- 360 a year, for a hopper that a loader fills with drums, pallets and timber.
- It props an upright screen from outside, so that waste leaning on the screen doesn't fold it outward.
- The screen is a 5 mm plate, 230 high, standing on the inner edge of a flat rim 55 wide. A second rim like that lies on top.
- Take the screen's inner face as datum: its back is at 5 and the rims' outer edges are at 55.
- Under the lower rim, in line with this rib, stands one of the hopper's flare ribs. It is 8 thick, reaches out to 55 too, and backs the rim there.
- A 400 kg load may lean with half its weight, 2 kN, against the top edge in front of one rib.
- Dust, wet, knocks; painted after it is fixed.

The rib stands on the lower rim like a short cantilever. With 2 kN at the top edge the root sees 2,000 x 0.23 = 460 Nm.

I use all the depth there is, 50 mm from the screen's back to the rims' outer edge. A flat 8 thick then has 8 x 50² / 6 = 3,333 mm³, and the stress is about 140 MPa with no help from the screen. S235 holds that. A rib only 35 deep would see about 280 and yield.

Being flush with the rims, it leaves no step for a strap or a sleeve to catch on. It is a plain rectangle, 50 x 230, so it is sawn from flat bar and welded between the rims and to the screen.

CAD program (FreeCAD, mm):

```python
"""Screen rib. It stands on the lower rim at z = 0; y = 0 is the middle of its depth, 30 from the screen's inner face."""

import FreeCAD as App
import Part
from FreeCAD import Vector

HOPPER_T = 5
RIM_W = 55
RIM_T = 8
SCREEN_H = 230


def plate(length, width, t):
    """A plate or flat bar on z = 0."""
    return Part.makeBox(length, width, t, Vector(-length / 2, -width / 2, 0))


result = plate(RIM_T, RIM_W - HOPPER_T, SCREEN_H)
Part.show(result)
```
